Round a 300 mm propeller that pushes equally hard both ways under water, we need a ring that raises its thrust. The blades take up 56 mm along the shaft, centred on the ring. A carrier plate closes on one end and a guard on the other, each with an open middle of 328 mm and four M6 screws on a 344 mm circle, and the whole thruster must lift out through a 400 mm opening. The ring may take half of the 3 kN thrust, works in sea water, and is wanted 32 times a year.

Thrust both ways calls for a ring that is the same from either end. It is turned from thick 6061-T6 tube in two chuckings and hard anodised against sea water. At 32 a year a casting pattern would gain little, and the throat would still need turning.

The throat is 306 mm, which leaves 3 mm round the blade tips. It stays straight for 60 mm, 2 mm past the blades at each end, so the gap is even along the whole blade. From there an arc opens tangentially to 328 mm at each mouth, flush with carrier and guard.

The outside is a plain 360 mm cylinder, 160 mm long, with 20 mm to spare all round in the opening. At the mouths that leaves a 16 mm wall, with the M6 threads in its middle and 5 mm of metal on either side. The threads are 15 mm deep, 2.5 diameters, as they are in aluminium.

The part in CadQuery (millimetres):

```python
"""Duct. A nozzle with like mouths, for thrust both ways."""

from math import atan2, cos, sin
import cadquery as cq

SIDES = (-1, 1)
DUCT_D, DUCT_H, DUCT_THROAT, DUCT_MOUTH, DUCT_FLAT, DUCT_PCD = 360, 160, 306, 328, 60, 344
THREAD, PITCH, THREAD_DEPTH = 6, 1, 15


def tapped(size, pitch, depth):
    """Threads of that depth, drilled two pitches deeper."""
    major, r = size / 2, (size - pitch) / 2
    drilled = depth + 2 * pitch
    return (
        cq.Workplane("XZ")
        .polyline([(0, -1), (major, -1), (major, depth), (r, depth), (r, drilled), (0, drilled + 0.6 * r)])
        .close()
        .revolve(360, (0, 0, 0), (0, 1, 0))
    )


outer, throat, mouth, half = DUCT_D / 2, DUCT_THROAT / 2, DUCT_MOUTH / 2, DUCT_H / 2

# The flares leave the flat of the throat at a tangent
rise, flare = half - DUCT_FLAT / 2, mouth - throat
radius = (rise**2 + flare**2) / (2 * flare)
angle = atan2(flare, rise)
mid_x = throat + radius * (1 - cos(angle))
mid_z = DUCT_FLAT / 2 + radius * sin(angle)

duct = (
    cq.Workplane("XZ")
    .moveTo(mouth, -half)
    .lineTo(outer - 1.5, -half)
    .lineTo(outer, 1.5 - half)
    .lineTo(outer, half - 1.5)
    .lineTo(outer - 1.5, half)
    .lineTo(mouth, half)
    .threePointArc((mid_x, mid_z), (throat, DUCT_FLAT / 2))
    .lineTo(throat, -DUCT_FLAT / 2)
    .threePointArc((mid_x, -mid_z), (mouth, -half))
    .close()
    .revolve(360, (0, 0, 0), (0, 1, 0))
)

screw = tapped(THREAD, PITCH, THREAD_DEPTH).val()
for s in SIDES:
    holes = (
        cq.Workplane(cq.Plane((0, 0, s * half), (1, 0, 0), (0, 0, -s)))
        .polarArray(DUCT_PCD / 2, 45, 360, 4)
        .eachpoint(lambda loc: screw.moved(loc), True)
    )
    duct = duct.cut(holes)

result = duct
```
